The front end of a small 12 V motor closes its steel can, holds the shaft's front bearing and bolts the motor to a gearbox; the pinion pulls sideways with 18 N, and both joints must keep out spray. With the motor's axis as centre and the gearbox face at z = 0, the gearbox offers a 9 mm hole and M3 screws at (0, ±10.5) that rise 6 mm; the can, 34 mm outside and 31 mm inside, ends at z = 5 with a 3 mm keyway at 90°, 15.9 mm deep in radius, and its flat gasket, 1 mm thick with a 32 mm bore, works at 0.8 mm. The bearing is 3 x 7 x 3 mm with its front face at z = 1.2, M2 tie bolts come down at (±13.6, 0) to z = 3.9, and three wires leave in a 4 mm sleeve at 12.2 mm radius, 156.3°; 50,000 a year.

Two spigots line things up: 8.94 mm in the gearbox, which sets the gear centre distance, and 30.94 mm in the can, which centres the magnets on the shaft. A key beside the larger one sets the can's angle.

Zinc die casting makes both spigots, the key and the thread bosses at once. Only the bearing seat is bored and the four screw holes are drilled and tapped.

The flange is 4.2 mm thick. A land 0.8 mm high, 31.8 mm across, stops on the can and leaves the gasket its 0.8 mm. On the gearbox side a groove 0.8 mm deep takes a 30 x 1 O-ring, squeezed 20%.

The bearing slides into a 7.02 mm seat and is bonded. A 5.6 mm hole below leaves a shoulder under its outer ring only. Bosses of 5.4 mm rise inside the lip, so the M3 threads run through 7.7 mm and the M2 threads are 4.7 mm long.

CAD program (FreeCAD, mm):

```python
"""Motor shield. Front end of the motor; z = 0 lies on the gear base."""

import FreeCAD as App
import Part
from FreeCAD import Vector
from math import cos, radians, sin, tan

DRAFT = 1
CORE_DRAFT = 2
STOCK = 0.3
ROOT_R = 0.4
GASKET_GAP = 0.8
LAND = 1.1
MOTOR_D = 34
CAN_BORE = 31
TIE_R = 13.6
SHIELD_H = 4.2
TIES = [(TIE_R, 0), (-TIE_R, 0)]
TIE_TAP = 4.7
TIE_DRILL = 5.6
CAN_KEY_W, CAN_KEY_R, CAN_KEY_ANGLE = 3, 15.9, 90  # one keyway in the can times its magnets to the brushes
SHIELD_FOOT = (0.15, 1)
MOUNTS, REGISTER_D, LIP_H = [(0, 10.5), (0, -10.5)], 9, 3.5
SHIELD_RING, SHIELD_GROOVE = (30, 1), 1.3  # O-ring 30 x 1
WIRE_ANGLE = 156.3
WIRE_R = 12.2
WIRE_HOLE_D = 4
MOTOR_BEARING, MOTOR_SEAT, SHOULDER_D = (3, 7, 3), 7.02, 5.6  # ISO 15 size 683; it slides into its seat and is bonded there
O = [(0, 0)]


def polar(r, angle):
    return r * cos(radians(angle)), r * sin(radians(angle))


WIRE_HOLE = polar(WIRE_R, WIRE_ANGLE)


def rounds(places, d, z0, z1, draft=0):
    """Bosses or holes along z: d across at z0, narrowing toward z1 by the draft."""
    height = abs(z1 - z0)
    r = [d / 2, d / 2 - height * tan(radians(draft))][:: 1 if z1 > z0 else -1]
    bases = [Vector(x, y, min(z0, z1)) for x, y in places]
    if draft:
        return [Part.makeCone(r[0], r[1], height, base) for base in bases]
    return [Part.makeCylinder(d / 2, height, base) for base in bases]


def oblong(x, length, width, z):
    """A rectangle whose middle lies at x."""
    x0, x1, y = x - length / 2, x + length / 2, width / 2
    return Part.makePolygon([Vector(x0, -y, z), Vector(x1, -y, z), Vector(x1, y, z), Vector(x0, y, z), Vector(x0, -y, z)])


def can_key():
    inset = LIP_H * tan(radians(DRAFT))
    foot = oblong(CAN_KEY_R - 0.7, 1.35, CAN_KEY_W, SHIELD_H)
    tip = oblong(CAN_KEY_R - 0.7, 1.35 - 2 * inset, CAN_KEY_W - 2 * inset, SHIELD_H + LIP_H)
    return Part.makeLoft([foot, tip], True, True).rotated(Vector(0, 0, 0), Vector(0, 0, 1), CAN_KEY_ANGLE)


def ring(outside, bore, height):
    return Part.makeCylinder(outside / 2, height).cut(Part.makeCylinder(bore / 2, height))


machined = True

top, seat = SHIELD_H + LIP_H, SHIELD_H - MOTOR_BEARING[2]

# The foot's chamfer runs SHIELD_FOOT[1] up along the drafted side
foot_r = MOTOR_D / 2 - SHIELD_H * tan(radians(DRAFT))
chamfer_r = foot_r + SHIELD_FOOT[1] * sin(radians(DRAFT))
chamfer_z = SHIELD_FOOT[1] * cos(radians(DRAFT))
shield = Part.makeCone(foot_r - SHIELD_FOOT[0], chamfer_r, chamfer_z)
shield = shield.fuse(Part.makeCone(chamfer_r, MOTOR_D / 2, SHIELD_H - chamfer_z, Vector(0, 0, chamfer_z))).removeSplitter()
shield = shield.cut(ring(sum(SHIELD_RING) + SHIELD_GROOVE, sum(SHIELD_RING) - SHIELD_GROOVE, GASKET_GAP))
for boss in (
    rounds(O, MOTOR_D - 2 * LAND, SHIELD_H, SHIELD_H + GASKET_GAP)
    + rounds(O, REGISTER_D - 0.06, 0, -1.8, DRAFT)
    + rounds(O, CAN_BORE - 0.06, SHIELD_H, top, DRAFT)
    + [can_key()]
):
    shield = shield.fuse(boss).removeSplitter()

room = rounds(O, CAN_BORE - 3, top, SHIELD_H, 3)[0]
room = room.makeFillet(ROOT_R, [e for e in room.Edges if e.BoundBox.ZMax < SHIELD_H + 0.01])
for boss in rounds(TIES + MOUNTS, 5.4, SHIELD_H, top, 3):
    room = room.cut(boss)

holes = [room]
holes += rounds(O, SHOULDER_D, seat, -1.8, CORE_DRAFT)
holes += rounds([WIRE_HOLE], WIRE_HOLE_D, top, 0, DRAFT)
if machined:
    holes += rounds(O, MOTOR_SEAT, seat, SHIELD_H)
    holes += rounds(TIES, 2, top - TIE_TAP, top)
    holes += rounds(TIES, 1.6, top - TIE_DRILL, top)
    holes += rounds(MOUNTS, 3, 0, top)
else:
    holes += rounds(O, MOTOR_BEARING[1] - 2 * STOCK, SHIELD_H, seat, 3)
for hole in holes:
    shield = shield.cut(hole)

result = shield.removeSplitter()
Part.show(result)
```
